- Leads fire-fighting powder from a valve under a drone to a point well ahead of it.
- Datum: the valve's outlet face, x = 0, measured forward along the axis.
- Valve: socket M16 x 1.5, 16 mm deep, with a 10 mm passage behind it.
- Two split clamps, each 30 mm long with a 16 mm bore, hold the part at x = 105 and x = 239. It is pushed in through both from the front and screwed into the valve.
- The outlet must be at least 900 mm ahead of the valve.
- Medium: nitrogen with dry powder at 14 bar. No step may catch powder.
- Landings at 3 g; nothing supports the part ahead of the front clamp.
- 60 a year.

Powder packs wherever the passage changes, so the bore should be 10 mm from valve to outlet. The clamps and the valve's thread both ask for 16 mm outside. That makes a plain tube of 16 x 3 mm, cut to length, with M16 x 1.5 on the last 18 mm and anodised.

The length is 929 mm: 16 mm in the valve and 913 mm ahead of it. With one diameter throughout, it slides through both clamps from the front.

The thread leaves about 2.1 mm of wall. At 14 bar, the hoop stress there is 1.4 x 5 / 2.1 = 3.3 MPa, so pressure decides nothing.

Ahead of the front clamp, 659 mm stands free and weighs 0.23 kg. At 3 g that bends the tube with 2.2 N m, or 6.5 MPa. The material is 7075-T6.

CAD program (build123d, mm):

```python
"""Lance. Here x = 0 is its open front end and x runs back toward the valve, whose outlet face is at x = 913."""

import math
from functools import cache
from build123d import *

SIDES = (1, -1)
PITCH = {3: 0.5, 4: 0.7, 5: 0.8, 6: 1}
HEADS = {"ISO4762": {3: (5.5, 3, 2.5), 4: (7, 4, 3), 5: (8.5, 5, 4), 6: (10, 6, 5)}, "TAPPING": {3: (5.7, 2.4, 2)},
         "ISO7380": {3: (5.7, 1.65, 2), 4: (7.6, 2.2, 2.5), 5: (9.5, 2.75, 3), 6: (10.5, 3.3, 4)}}  # diameter, height, key
CLAMP_H = 28
PIN_L = 45
PIN_THREAD = (5, 9.5)
PLATE_T = 4
DECK = CLAMP_H + PLATE_T
BUTTON_THREAD = 16
ISOLATOR_H = 26
ISOLATOR_SCREW = 30
ENGINE_Z = DECK + ISOLATOR_H + PLATE_T
ENGINE_BOLT = 30  # four M6 on a 60 mm square
HUB_SEAT = (201, 210)
HUB_DRAW = 0.5
HUB_NUT = (12, 17, 4.5)
HUB_NUT_PITCH = 1
PROP_Z = 215
MUFFLER_X = 67
EXHAUST_Y = 36
MUFFLER_SCREW = 17
HORN_R = 15
STUD_H = 5.4
IGNITION_SCREW = 20
PROP_CIRCLE = 32
PROP_BOLTS = 6
NECK_D = 64
NECK_PITCH = 3
NECK_THREAD = 32
CAP_H = 36
CAP_TOP = 10
CAP_RELIEF = 6
PUMP_SCREW = 20
COCK_SCREW = 15
COCK_SQUARE = (-16, -10)
RELAY_SCREW = 30
LEG_D = 25
BAR_Z = 490
CROSS_W = 20
CROSS_Z = 285
TRAY_W = 15
TRAY_Y = 62.5
TRAY_Z = BAR_Z - (LEG_D + TRAY_W) / 2
TRAY_UNDER = TRAY_Z - TRAY_W / 2
BEACON_SCREW = 16
SMA_D = 6.35
SMA_PITCH = 25.4 / 36
SWITCH_SCREW = 15
ALTIMETER_SCREW = 25
CAMERA_SCREW = 16.5
VESSEL_BOLT = 157
OUTLET_Z = 436
CONE_SEAT = 12.4
VESSEL_EAR = 12
BEARER_TOP = CROSS_Z + 1.5 * CROSS_W
LANCE_D, LANCE_WALL, LANCE_TIP, LANCE_Y, LANCE_Z, LANCE_THREAD, LANCE_PITCH = 16, 3, -1008, 67, 385, 18, 1.5
PINCH_Z = -14
LANCE_CLAMP_Y = (-11, 12)
SLIT = 6
SPINDLE_THREAD = 22
HEAD_HALF = 18
TEE_HALF = 12
GAUGE_DROP = 8
GAUGE_STEM = (10, 6)
VALVE_X = -60
VALVE_L = 70
VALVE_SCREW = 18
NIPPLE_D = 18
NIPPLE_PITCH = 1.5
NIPPLE_L = 10
VALVE_FLANGE, VALVE_EAR = (18, 22), 22
LANCE_L = VALVE_X - VALVE_L / 2 + LANCE_THREAD - 2 - LANCE_TIP


def sin(degrees):
    return math.sin(math.radians(degrees))


def cos(degrees):
    return math.cos(math.radians(degrees))


def rod(d, start, end):
    run = Vector(end) - Vector(start)
    return Solid.make_cylinder(d / 2, run.length, Plane(start, z_dir=run))


def post(d, z0, z1, x=0, y=0):
    return rod(d, (x, y, z0), (x, y, z1))


def span(size, middle=0):
    return middle - size / 2, middle + size / 2


def square(x, y):
    return [(a * x, b * y) for a in SIDES for b in SIDES]


def tube(d, wall, x0, x1):
    with BuildPart() as length:
        with BuildSketch(Plane.YZ.offset(x0)):
            Circle(d / 2)
            Circle(d / 2 - wall, mode=Mode.SUBTRACT)
        extrude(amount=x1 - x0)
    return length.part


def circle(radius, count, first=0):
    return [(radius * cos(first + 360 * k / count), radius * sin(first + 360 * k / count)) for k in range(count)]


def tapped(d, ends, pitch=None, male=False):
    return [{"male": male, "d": d, "pitch": pitch or PITCH[d], "from": tuple(a), "to": tuple(b)} for a, b in ends]


def upright(places, z0, z1):
    return [((x, y, z0), (x, y, z1)) for x, y in places]


PROP_HOLES = circle(PROP_CIRCLE / 2, PROP_BOLTS, 30)
EXHAUST_THREADS = [((MUFFLER_X, EXHAUST_Y, z), (MUFFLER_X, EXHAUST_Y - 12, z)) for z in span(2 * MUFFLER_SCREW)]
HUB_THREADS = upright(PROP_HOLES, PROP_Z, HUB_SEAT[0])
RELAY_SCREWS = [(0, s * RELAY_SCREW) for s in SIDES]
GNSS_SCREWS = [(0, -30), (0, 30)]
THREADS = {
    "Hinge pin": tapped(PIN_THREAD[0], upright([(0, 0)], -PIN_L, -PIN_L - PIN_THREAD[1]), male=True),
    "Lower crankcase": tapped(6, upright(square(ENGINE_BOLT, ENGINE_BOLT), ENGINE_Z, ENGINE_Z + 12)),
    "Cylinder": tapped(5, EXHAUST_THREADS),
    "Crankshaft": tapped(HUB_NUT[0], upright([(0, 0)], HUB_SEAT[1] - HUB_DRAW, HUB_SEAT[1] + HUB_NUT[2]), HUB_NUT_PITCH, male=True),
    "Drive hub": tapped(5, HUB_THREADS),
    "Hub nut": tapped(HUB_NUT[0], upright([(0, 0)], 0, HUB_NUT[2]), HUB_NUT_PITCH),
    "Throttle": tapped(3, upright([(0, HORN_R)], 0, STUD_H + 3)),
    "Servo horn": tapped(3, upright([(0, HORN_R)], STUD_H, -3)),
    "Ignition box": tapped(4, upright([(s * IGNITION_SCREW, 0) for s in SIDES], 0, 9)),
    "Isolator": [t for zs in ((0, 8), (ISOLATOR_H, ISOLATOR_H - 8)) for t in tapped(5, upright([(0, s * ISOLATOR_SCREW) for s in SIDES], *zs))],
    "Fuel pump": tapped(4, upright([(s * PUMP_SCREW, 0) for s in SIDES], 0, 9)),
    "Fuel cock": tapped(4, upright([(0, s * COCK_SCREW) for s in SIDES], 0, 9)),
    "Fuel spindle": tapped(3, upright([(0, 0)], COCK_SQUARE[0], COCK_SQUARE[0] + 8)),
    "Starter relay": tapped(3, upright(RELAY_SCREWS, 0, -8)),
    "Pack plug": tapped(BUTTON_THREAD, upright([(0, 0)], 0, -10), 1, male=True),
    "Fuel barb": tapped(5, upright([(0, 0)], 0, -5), male=True),
    "Fuel elbow": tapped(10, upright([(0, 0)], 0, -5), 1, male=True),
    "Filler neck": tapped(NECK_D, upright([(0, 0)], 0, 4 - NECK_THREAD), NECK_PITCH, male=True),
    "Filler cap": tapped(NECK_D, upright([(0, 0)], -CAP_H, -CAP_TOP - CAP_RELIEF), NECK_PITCH),
    "Link screw": tapped(3, upright([(0, 0)], 0, -6), male=True),
    "Lever screw": tapped(3, upright([(0, 0)], 0, -6), male=True),
    "Shell screw": tapped(4, upright([(0, 0)], 0, -8), male=True),
    "Strap nut": tapped(5, upright([(0, 0)], -2.2, 2)),
    "Vessel": tapped(6, upright([(s * VESSEL_BOLT, 0) for s in SIDES], (CONE_SEAT - 6) / 2, VESSEL_EAR)),
    "Cap vent": tapped(5, upright([(0, 0)], 0, -CAP_TOP), male=True),
    "Satellite receiver": tapped(4, upright(GNSS_SCREWS, 0, 10)),
    "Arming button": tapped(BUTTON_THREAD, upright([(0, 0)], 0, -20), 1, male=True),
    "Button nut": tapped(BUTTON_THREAD, upright([(0, 0)], 0, 4), 1),
    "Plug nut": tapped(BUTTON_THREAD, upright([(0, 0)], 0, 4), 1),
    "Radio aerial": tapped(SMA_D, upright([(0, 0)], 0, -10), SMA_PITCH, male=True),
    "Aerial nut": tapped(SMA_D, upright([(0, 0)], 0, 2), SMA_PITCH),
    "Beacon": tapped(4, [((0, y, 0), (10, y, 0)) for y in span(2 * BEACON_SCREW)]),
    "Master switch": tapped(4, upright([(0, s * SWITCH_SCREW) for s in SIDES], 0, -12)),
    "Altimeter": tapped(4, upright([(s * ALTIMETER_SCREW, 0) for s in SIDES], 0, -12)),
    "Camera": tapped(3, upright([(0, s * CAMERA_SCREW) for s in SIDES], 0, -8)),
    "Valve actuator": tapped(4, upright([(s * VALVE_SCREW, TRAY_Y - LANCE_Y) for s in SIDES], TRAY_UNDER - LANCE_Z, TRAY_UNDER - LANCE_Z - 12))
    + tapped(4, upright([(0, s * VALVE_EAR) for s in SIDES], VALVE_FLANGE[1], VALVE_FLANGE[1] + 10)),
    "Valve body": tapped(LANCE_D, [((-VALVE_L / 2, 0, 0), (LANCE_THREAD - 2 - VALVE_L / 2, 0, 0))], LANCE_PITCH)
    + tapped(NIPPLE_D, [[(-VALVE_X, s * (TEE_HALF + y), 0) for y in (0, NIPPLE_L)] for s in SIDES], NIPPLE_PITCH, male=True),
    "Vessel head": tapped(NIPPLE_D, [[(0, -HEAD_HALF - y, OUTLET_Z - BEARER_TOP) for y in (0, NIPPLE_L)]], NIPPLE_PITCH, male=True)
    + tapped(GAUGE_STEM[0], [[(0, HEAD_HALF - y, OUTLET_Z - BEARER_TOP - GAUGE_DROP) for y in (0, GAUGE_STEM[1])]], 1),
    "Vessel gauge": tapped(GAUGE_STEM[0], [[(0, HEAD_HALF - y, -GAUGE_DROP) for y in (0, GAUGE_STEM[1])]], 1, male=True),
    "Hose union": tapped(NIPPLE_D, upright([(0, 0)], 0, NIPPLE_L), NIPPLE_PITCH),
    "Lance": tapped(LANCE_D, [((LANCE_L - LANCE_THREAD, 0, 0), (LANCE_L, 0, 0))], LANCE_PITCH, male=True),
    "Lance clamp": tapped(5, [((0, SLIT / 2, PINCH_Z), (0, LANCE_CLAMP_Y[1], PINCH_Z))]),
    "Clamp spindle": tapped(5, upright([(0, 0)], -4, -SPINDLE_THREAD), male=True),
}


@cache
def make_lance():
    return tube(LANCE_D, LANCE_WALL, 0, LANCE_L)  # M16 x 1.5 at the valve's end


@cache
def make_standard(name):
    """A screw or dowel by its name."""
    norm, size = name.split()
    d, length = map(float, size.lstrip("M").split("x"))
    with BuildPart() as part:
        if norm == "ISO2338":
            add(post(d, 0, length))
            chamfer(part.edges().filter_by(GeomType.CIRCLE), d / 10)
        else:
            head, height, key = HEADS[norm][d]
            crown = 0.45 * head if norm == "ISO4762" else 0.3 * head
            rim = 0.9 * height if norm == "ISO4762" else 0.3 * height
            with BuildSketch(Plane.XZ):
                Polygon((0, -length), (0.4 * d, -length), (d / 2, 0.1 * d - length), (d / 2, 0), (head / 2, 0), (head / 2, rim), (crown, height), (0, height), align=None)
            revolve()
            with BuildSketch(Plane.XY.offset(height)):
                RegularPolygon(key / 2, 6, major_radius=False)
            extrude(amount=-0.55 * height, mode=Mode.SUBTRACT)
    return part.part


AL6061, AL7075, AL5052 = "aluminium 6061-T6", "aluminium 7075-T6", "aluminium 5052-H32"
GREY, DARK, BRIGHT, BLACK, RED = "#7f8f95 anodised aluminium", "#3a4246 anodised aluminium", "aluminium", "black plastic", "#c0211b"
GEAR = "#6c7a80 paint"
MADE = {
    (AL5052, DARK): ["Upper plate"],
    (AL5052, BRIGHT): ["Tank strap", "Receiver bridge"],
    (AL5052, "#a9b9bf anodised aluminium"): ["Battery lid"],
    (AL5052, GEAR): ["Battery box", "Beacon bracket", "Aerial tab", "Vessel guide"],
    (AL6061, DARK): ["Lower plate", "Root clamp base", "Root clamp cap", "Tip clamp base", "Tip clamp cap", "Leg hanger", "Hanger cap", "Mount plate", "Engine plate", "Controller plate"],
    (AL6061, GREY): ["Inner tube", "Side tube", "Outer tube", "Strut", "Strut eye", "Lance clamp", "Fuel manifold", "Bearer bush", "Rail bush"],
    (AL6061, GEAR): ["Leg frame", "Skid", "Side rail", "Crossbar", "Brace left", "Brace right", "Vessel bearer", "Lance rail", "Tray rail", "Tray front", "Tray rear"],
    (AL7075, GREY): ["Hinge sleeve", "Hinge spigot", "Lance", "Clamp spindle"],
    (AL7075, BRIGHT): ["Hub washer"],
    ("ASA", f"{RED} plastic"): ["Shell"],
    ("PA12", f"{RED} plastic"): ["Arm collar", "Filler well"],
    ("PA12", BLACK): ["Antenna mast", "Controller case", "Hub box", "Hub lid"],
    ("HDPE", "white plastic"): ["Fuel tank"],
    ("acetal (POM)", "#434c51 plastic"): ["Filler cap", "Throttle link"],
    ("rubber NBR", "black rubber"): ["Cap gasket", "Well seal"],
    ("rubber EPDM", "#666f73 rubber"): ["Skid sleeve"],
    ("foam", "black rubber"): ["Battery spacer", "Battery pad", "Damping pad", "Tank pad", "Rain seal"],  # closed-cell nitrile foam, which bears petrol
    ("FR4", "green plastic"): ["Controller board", "Hub board"],
}
SAME_SHAPE = {f"{place} clamp {half}": f"clamp_{half}" for place in ("Root", "Tip") for half in ("base", "cap")}
STANDARD = {
    "ISO2338 4x8": ["Root dowel", "Tip dowel"],
    "TAPPING 3x8": ["Controller board screw", "Hub board screw"],
    "ISO7380 M3x6": ["Servo screw", "Battery lid screw", "Camera screw"],
    "ISO7380 M3x8": ["Relay screw"],
    "ISO7380 M4x8": ["Keeper screw", "Bridge screw", "Receiver screw"],
    "ISO7380 M4x10": ["Latch screw", "Ignition screw", "Pump screw", "Valve screw", "Well screw"],
    "ISO7380 M4x12": ["Beacon screw"],
    "ISO7380 M4x25": ["Rail screw"],
    "ISO7380 M4x30": ["Hub lid screw"],
    "ISO7380 M4x6": ["Spigot screw"],
    "ISO7380 M6x16": ["Hanger screw"],
    "ISO4762 M3x8": ["Controller case screw"],
    "ISO4762 M5x10": ["Strap bolt"],
    "ISO4762 M5x12": ["Isolator foot screw", "Isolator head screw"],
    "ISO4762 M5x16": ["Root screw", "Tip screw"],
    "ISO4762 M5x20": ["Strut screw", "Pinch screw"],
    "ISO4762 M5x30": ["Hanger cap screw"],
    "ISO4762 M5x40": ["Propeller bolt"],
    "ISO4762 M5x45": ["Root bolt", "Tip bolt"],
    "ISO4762 M5x70": ["Muffler screw"],
    "ISO4762 M6x16": ["Engine bolt"],
    "ISO4762 M6x30": ["Vessel bolt"],
    "ISO7040 M5": ["Hinge nut"],
}
UNITS = {  # bought units: their parts with finish and grams
    "two-stroke two-cylinder boxer petrol motor 122 cc 13 hp with electric starter and choke servo": {
        "Lower crankcase": ("#8d9698 paint", 310), "Upper crankcase": ("#8d9698 paint", 300), "Main bearing": ("steel", 30), "Shaft seal": ("black rubber", 6),
        "Crankshaft": ("steel", 430), "Drive hub": (BRIGHT, 60), "Hub nut": ("steel", 5), "Hall sensor": (BLACK, 4), "Cylinder": (BRIGHT, 350), "Spark plug": ("chrome", 24),
        "Connecting rod": ("steel", 40), "Piston": (BRIGHT, 68), "Reed block": (BLACK, 25), "Carburettor": (BRIGHT, 100), "Throttle": ("brass", 12),
        "Choke": ("zinc steel", 8), "Choke servo": ("#a5aeb1 paint", 22), "Air filter": ("chrome", 90), "Starter gears": (BRIGHT, 190), "Starter motor": ("black paint", 260)},
    "balanced carbon propeller 29 x 10, clockwise, 8000 rpm": {"Propeller CW": ("#4f585a paint", 240)},
    "balanced carbon propeller 29 x 10, anticlockwise, 8000 rpm": {"Propeller CCW": ("#4f585a paint", 240)},
    "side-outlet muffler for 122 cc twin": {"Muffler": (BRIGHT, 112)},
    "twin CDI ignition 6 to 8.4 V 7 W": {"Ignition box": ("#a5aeb1 paint", 140)},
    "standard servo 7.4 V 2 A 2 N m": {"Servo": (BLACK, 62), "Servo horn": (BRIGHT, 4)},
    "wire-rope isolator 80 x 26, 300 N in tension": {"Isolator": (BRIGHT, 62)},
    "adjustable over-centre toggle latch 180 kg with safety catch": {"Latch base": ("stainless steel", 24), "Latch lever": ("stainless steel", 45)},
    "hardened shoulder screw 6 x 45 with M5 thread": {"Hinge pin": ("zinc steel", 14)},
    "sintered bronze friction washer 6.2 x 24 x 2": {"Friction washer": ("brass", 6)},
    "nest of five disc springs 18 x 6.2 x 0.8, 4.7 high when free": {"Disc springs": ("blackened steel", 6)},
    "ground steel spacer bush 6 x 12 x 13": {"Thrust bush": ("zinc steel", 8)},
    "Micro-Fit 3.0 socket and plug, 6 ways": {"Harness plug": (BLACK, 3)},
    "Micro-Fit 3.0 socket and plug, 4 ways": {"Lead plug": (BLACK, 2)},
    "Micro-Fit 3.0 socket and plug, 2 ways": {"Probe plug": (BLACK, 1)},
    "keeper for toggle latch": {"Latch keeper": ("stainless steel", 8)},
    "ribbed rubber tube plug 45 with two slit holes": {"Arm plug": ("black rubber", 12)},
    "domed rubber tube plug 22": {"Skid plug": ("#4c5558 rubber", 6)},
    "split rubber grommet 16 x 6.5": {"Harness grommet": ("black rubber", 1)},
    "split rubber grommet 16 x 13.5": {"Tube grommet": ("black rubber", 1)},
    "split flanged rubber cable bush 8 x 4": {"Coax bush": ("black rubber", 1), "Beacon bush": ("black rubber", 1)},
    "split flanged FKM cable bush 22 x 18": {"Lead bush": ("black rubber", 1)},
    "edge clip with cable tie, for 3 to 6 mm plate": {"Edge clip": (BLACK, 1)},
    "self-adhesive cable clip 16 x 28": {"Lead clip": ("#8fa3a8 plastic", 1)},
    "flanged button screw M3x6": {"Link screw": ("stainless steel", 0.6), "Lever screw": ("stainless steel", 0.6)},
    "flanged button screw M4x8": {"Shell screw": ("stainless steel", 1.4)},
    "CLINCH M3": {"Lid nut": ("zinc steel", 0.3)},
    "self-clinching nut M5": {"Strap nut": ("zinc steel", 1)},
    "rubber tank bush 24 x 18": {"Tank bush": ("black rubber", 2)},
    "spin-weld HDPE filler neck M64x3": {"Filler neck": (BLACK, 40)},
    "tank vent valve M5": {"Cap vent": (BLACK, 1)},
    "hose barb M5 with sealing ring, for 3 mm hose": {"Fuel barb": ("brass", 3)},
    "swivel elbow hose barb M10x1 with sealing ring": {"Fuel elbow": ("brass", 18)},
    "petrol feed pump with regulator and anti-siphon valve 7.4 V 5 W": {"Fuel pump": (BLACK, 130)},
    "tank fitting with level sensor 7.4 V": {"Fuel pickup": (BRIGHT, 55)},
    "push-in tank drain with screw cap": {"Sump drain": (BRIGHT, 15)},
    "quarter-turn panel fuel cock with detents, for 5 mm hose": {"Fuel cock": (BRIGHT, 45), "Fuel spindle": ("stainless steel", 22), "Fuel lever": (f"{RED} plastic", 3)},
    "formed in-tank fuel hose 5 x 8 with weighted strainer": {"Pickup hose": ("black rubber", 30)},
    "flight controller with IMU, barometer, two supplies and two CAN ports 7.4 V 4 W": {"Flight controller": ("#30343a plastic", 90)},
    "control and video radio 7.4 V 5 W": {"Radio": ("#5b6570 plastic", 60)},
    "868 MHz emergency-stop receiver with relay and inner antenna 7.4 V 0.5 W": {"Stop receiver": ("#5b6570 plastic", 40)},
    "potted six-way solid-state starter relay with CAN and current limit, 60 A": {"Starter relay": (BLACK, 190)},
    "dual-antenna GNSS receiver with compass 7.4 V 2 W": {"Satellite receiver": ("#6d868d plastic", 120)},
    "sealed push button 16 mm 2 A": {"Arming button": ("stainless steel", 22), "Button cap": (BLACK, 1)},
    "panel nut M16x1": {"Button nut": ("stainless steel", 3), "Plug nut": ("stainless steel", 3)},
    "helical GNSS antenna": {"Heading antenna": ("#a9bcc2 plastic", 20)},
    "2.4 GHz whip aerial with bulkhead base": {"Radio aerial": ("#d5dcde plastic", 12)},
    "SMA panel nut": {"Aerial nut": ("brass", 0.4)},
    "LED status beacon 7.4 V 3 W": {"Beacon": ("#b9c6ca plastic", 30)},
    "sealed two-pole master switch off-stop-run 2 A": {"Master switch": ("#77858a plastic", 40)},
    "radar altimeter 7.4 V 2 W": {"Altimeter": (BLACK, 110)},
    "forward camera 7.4 V 2 W": {"Camera": (BLACK, 55)},
    "sealed lithium battery pack 7.4 V 14 Ah with protection and thermistor": {"Battery": ("#27425f plastic", 540)},
    "sealed lithium starter battery pack 14.8 V 4 Ah 100 A with protection and thermistor": {"Starter battery": ("#5f2727 plastic", 440)},
    "sealed keyed two-pole bulkhead plug M16x1 60 A": {"Pack plug": (BLACK, 14)},
    "certified dry-powder pressure vessel 16 L 14 bar with cock, gauge, charging valve and burst disc": {
        "Vessel": (f"{RED} paint", 3950), "Vessel head": ("brass", 520), "Vessel cock": ("chrome", 40), "Vessel gauge": ("chrome", 15)},
    "swivel hose union M18x1.5 with O-ring, barbed tail and swaged ferrule": {"Hose union": ("brass", 40)},
    "powder hose 13 x 19, 150 long": {"Short hose": ("black rubber", 35)},
    "powder hose 13 x 19, 285 long": {"Long hose": ("black rubber", 65)},
    "ball valve DN10 PN40 with tee": {"Valve body": ("brass", 340), "Valve ball": ("chrome", 25)},
    "quarter-turn actuator with gear motor and spring return 7.4 V 6 W": {"Valve actuator": (BLACK, 150), "Actuator output": ("steel", 18)},
}
PIECES = {
    **{name: {"folder": SAME_SHAPE.get(name, name.lower().replace(" ", "_")), "material": material, "finish": finish} for (material, finish), names in MADE.items() for name in names},
    **{name: {"bought": size, "finish": "stainless steel"} for size, names in STANDARD.items() for name in names},
    **{name: {"bought": unit, "finish": finish, "grams": grams} for unit, parts in UNITS.items() for name, (finish, grams) in parts.items()},
}
for name, piece in PIECES.items():
    if name in THREADS:
        piece["threads"] = THREADS[name]
    if "bought" in piece and piece["finish"].endswith("rubber"):
        piece["material"] = "rubber NBR"
PIECES["Filler neck"]["material"] = "HDPE"
PIECES["Propeller CW"]["material"] = PIECES["Propeller CCW"]["material"] = "carbon fibre"
PIECES["Shaft seal"]["material"] = PIECES["Lead bush"]["material"] = "rubber FKM"

result = make_lance() if make_lance else make_standard(PIECES['Lance']['bought'])
```
